- Holds a robot's teach pendant on a cabinet door. The operator hangs it up and lifts it off with one hand, many times a shift.
- The pendant weighs 1.3 kg plus its lead. Two studs stand out of its back, 60 mm apart: 6 mm neck, 2.5 mm long, then a 12 mm head, 3 mm thick.
- The pendant's back must hang 30 mm in front of the door.
- The door has four 4.5 mm holes, 156 mm apart across and 50 mm apart in height, centred between the studs and 10 mm below them. M4 screws come through from inside the cabinet.
- Striking the pendant's stop button pushes it sideways with about 100 N. The button is on the pendant's right edge, 48 mm above the studs.
- It must stay behind the pendant, which is 280 x 170 mm.
- 150 a year.

I start from the studs. Their 2.5 mm necks take a 2 mm sheet with 0.5 mm of play, so the bracket is 2 mm DC01, laser-cut and folded to a hat section. Its front stands 30 mm off the door, which leaves 28 mm behind it for the stud heads.

Two slots open upward and lean 20 degrees to the right. Each is 6.6 mm wide, ends in a round seat and flares to 18.7 mm at the top edge, so both studs find their way without looking. The pendant then hangs by its own weight and lifts off along the slots.

The hat is 184 mm wide over its feet and 80 mm high, hidden behind the pendant. A 100 N sideways blow bends each upright wall with 50 x 14 = 700 Nmm, or 13 MPa.

The slots lean because upright ones don't hold the pendant against that blow. It tips the pendant with 100 x 48 = 4800 Nmm, and the weight resists with only 13 x 30 = 390 Nmm. In upright slots the right stud rises 8.5 mm before both jam, so the pendant tilts by 8 degrees and the stop button rides up about 25 mm under the hand. In the leaning slots the right stud meets the flank above it after 0.6 / sin 20 = 1.8 mm. The pendant tilts by less than 2 degrees, and the button rises about 5 mm.

Each foot has two 4.5 mm holes. As the screws come from inside the cabinet, weld nuts go on the feet: square ones (DIN 928), as the 6 mm collar of a hexagon one (DIN 929) doesn't enter these holes.

The part in FreeCAD (millimetres):

```python
"""Pendant bracket."""

import FreeCAD as App
import Part
from FreeCAD import Vector

CLEAR = {3: 3.4, 4: 4.5, 5: 5.5, 6: 6.6, 8: 9, 10: 11, 12: 13.5, 16: 17.5}


def mirrored(half):
    return half + [(-a, b) for a, b in half[::-1]]


def bent(sheet, corners, radius):
    """Rounds the bends whose corners (x, z) are given, on both sides of the sheet."""
    edges = []
    for e in sheet.Edges:
        c = e.CenterOfMass
        if abs(c.y) < 1e-6 and any(abs(abs(c.x) - x) < 1e-6 and abs(c.z - z) < 1e-6 for x, z in corners):
            edges.append(e)
    return sheet.makeFillet(radius, edges)


PANEL_SHEET = 2
PENDANT_OFF = 30
BRACKET_SCREWS = [(x, y) for x in (-78, 78) for y in (-25, 25)]
PENDANT_STUDS = [(x, 10) for x in (-30, 30)]
STUD_D = 6
BRACKET_H = 80
SLOT_LEAN = 20  # degrees, toward the stop button, so that a blow on it can't lift a stud out


def make_pendant_bracket():
    """A hat section that stands on the door."""
    t, half, top = PANEL_SHEET, 58, PENDANT_OFF - PANEL_SHEET
    section = mirrored([(half, top), (half, 0), (92, 0), (92, t), (half + t, t), (half + t, top + t)])
    points = [Vector(x, -BRACKET_H / 2, z) for x, z in section]
    bracket = Part.Face(Part.makePolygon(points + points[:1])).extrude(Vector(0, BRACKET_H, 0))
    bracket = bent(bracket, [(half + t, top + t), (half, 0)], t + t)
    bracket = bent(bracket, [(half, top), (half + t, t)], t)

    cutters = [Part.makeCylinder(CLEAR[4] / 2, t, Vector(x, y, 0)) for x, y in BRACKET_SCREWS]
    slot = STUD_D / 2 + 0.3
    for x, y in PENDANT_STUDS:
        outline = mirrored([(slot, 0), (slot, BRACKET_H / 2 - y - 12), (slot + 7, BRACKET_H / 2 - y + 6)])  # it runs out past the top edge
        sides = Part.makePolygon([Vector(a, b, 0) for a, b in outline])
        end = Part.Arc(Vector(-slot, 0, 0), Vector(0, -slot, 0), Vector(slot, 0, 0)).toShape()
        cutter = Part.Face(Part.Wire(sides.Edges + [end])).extrude(Vector(0, 0, t))
        cutter.Placement = App.Placement(Vector(x, y + slot - STUD_D / 2, top), App.Rotation(Vector(0, 0, 1), -SLOT_LEAN))
        cutters.append(cutter)
    return bracket.cut(cutters)


result = make_pendant_bracket()
Part.show(result)
```
